Ahead of each aileron on a small unmanned aircraft, the wing's hollow box is open at the back. This part closes it and ties the rib ends together. Measure along the hinge from the aileron's middle, positive toward the tip, and up from the lower skin's inner face.

- The skins' inner faces are 23.2 mm apart at the part's rear face. From there the upper one rises forward at 12.8 degrees.
- That rear face lies 12 mm ahead of the hinge; the aileron's nose turns 1.4 mm behind it.
- Three 2 mm ribs arrive 6.5 degrees off square, at -71.5, 17.1 and 112.7 mm. Each ends in a tab from 4.5 to 12.5 mm high and 2 mm long.
- A rib face crosses the line at -196 mm, and the wingtip starts at +207 mm. The aileron is 386 mm long.
- The box carries about 2 N m of twist and encloses 6450 mm².
- Exposed to rain through the aileron gap. 60 a year, for left and right wings.

Twist puts 2000 / (2 × 6450) = 0.16 N/mm into the web. Even at a slot, where 14.8 mm of its 23 mm height remains, 2 mm plywood sees only about 0.1 MPa. The thickness is there to give both skins an edge to glue to, and to match the tabs' length.

The web is 402 mm long, 16 mm more than the aileron, and runs from -195.5 to +206.5 mm. A 391 mm web centred on the aileron would end about 12 mm short of the wingtip, so the box would stay open there and take in rain. Glue seals the narrow gap, under 1 mm, that remains at each end.

Its 23.0 mm height leaves 0.1 mm of glue at the lower skin. At the upper one, which slopes over the square-cut edge, the gap grows from 0.1 mm at the rear face to about 0.5 mm at the front, so that joint needs thickened epoxy.

A laser cuts square through the sheet, but the ribs come in at an angle. The slots are therefore 2.44 mm wide for 2 mm ribs, and 8.2 mm high for 8 mm tabs. Being flat, one pattern turned over serves both wings. Paint protects the face behind the aileron gap.

The part in build123d (millimetres):

```python
"""Hinge web. Its slots take the tabs of the last three ribs, which meet it at the wing's sweep.
x runs along the hinge from the aileron's middle, y up from the web's lower edge, which lies 0.1 above the lower skin's inner face."""

import math
from build123d import *

GLUE = 0.1  # bond line
SECTION = [(366, 0, 0), (26, 0, 60), (-12, 7.5, 10.6), (21, 35, 45), (66, 47.5, 150), (152, 48.5, 370)]  # corners y, z and their radii
CHORD, TIP_CHORD, ROOT_X, TIP_X = 360, 270, 495, 1290
SKIN = 0.5
RIB_T = 2
OUTER_RIBS = (495, 625, 755, 887, 1012, 1100, 1195)
RIB_TAB = (5, 13)
AILERON_X = 1085.5
AILERON_R = 10.6
WEB_Y = -12
TAIL = SECTION[0][0]
SWEEP = math.atan((CHORD - TIP_CHORD) / (TIP_X - ROOT_X))
WEDGE = math.atan(SECTION[-1][1] / (TAIL - SECTION[-1][0]) / math.cos(SWEEP))
AILERON_TAIL = AILERON_R / math.tan(WEDGE / 2)
WEB_H = (AILERON_TAIL - WEB_Y) * math.tan(WEDGE) - 2 * (SKIN + GLUE)
WEB_ENDS = (-195.5, 206.5)  # just short of the inboard rib and of the wingtip
HERE = Location()
ADD = Mode.ADD
CUT = Mode.SUBTRACT


def outline(points):
    """A face through corners (u, v), or (u, v, radius) where they are rounded."""
    spots, corners, edges = [Vector(p[0], p[1]) for p in points], [], []
    for k, p in enumerate(points):
        at, r = spots[k], p[2] if len(p) > 2 else 0
        u, v = (spots[k - 1] - at).normalized(), (spots[(k + 1) % len(spots)] - at).normalized()
        half = math.radians(u.get_angle(v)) / 2
        corners.append((at + u * (r / math.tan(half)), at + (u + v).normalized() * (r / math.sin(half) - r), at + v * (r / math.tan(half))) if r else (at,))
    for corner, following in zip(corners, corners[1:] + corners[:1]):
        if len(corner) == 3:
            edges.append(Edge.make_three_point_arc(*corner))
        if (following[0] - corner[-1]).length > 1e-5:
            edges.append(Edge.make_line(corner[-1], following[0]))
    return Face(Wire(edges))


def rect(us, vs, r=0):
    return [(us[0], vs[0], r), (us[1], vs[0], r), (us[1], vs[1], r), (us[0], vs[1], r)]


def about(size, middle=0):
    return middle - size / 2, middle + size / 2


def across(axis, at):
    """The sketch plane across an axis: x has (y, z), y has (x, z), z has (x, y)."""
    return {"x": Plane.YZ.offset(at), "y": Plane.XZ.offset(-at), "z": Plane.XY.offset(at)}[axis].location


def pad(axis, faces, span, mode, at):
    way = {"x": (1, 0, 0), "y": (0, 1, 0), "z": (0, 0, 1)}[axis]
    extrude([at * across(axis, min(span)) * f for f in faces], abs(span[1] - span[0]), dir=toward(at, way), mode=mode)


def prism(axis, points, span, mode=ADD, at=HERE):
    pad(axis, [outline(points)], span, mode, at)


def block(xs, ys, zs, mode=ADD, r=0, at=HERE):
    prism("z", rect(xs, ys, r), zs, mode, at)


def point(at, p=(0, 0, 0)):
    return (at * Pos(*p)).position


def toward(at, way):
    return (point(at, way) - at.position).normalized()


along = lambda x: (x + RIB_T / 2 - AILERON_X - (WEB_Y - RIB_T / 2) * math.sin(SWEEP)) / math.cos(SWEEP)
width, zs = RIB_T / math.cos(SWEEP) + RIB_T * math.tan(SWEEP) + 2 * GLUE, (RIB_TAB[0] - SKIN - 2 * GLUE, RIB_TAB[1] - SKIN)
with BuildPart() as web:
    block(WEB_ENDS, (0, WEB_H), (0, RIB_T))
    pad("z", [outline(rect(about(width, along(x)), zs)) for x in OUTER_RIBS[4:]], (0, RIB_T), CUT, HERE)

result = web.part
```
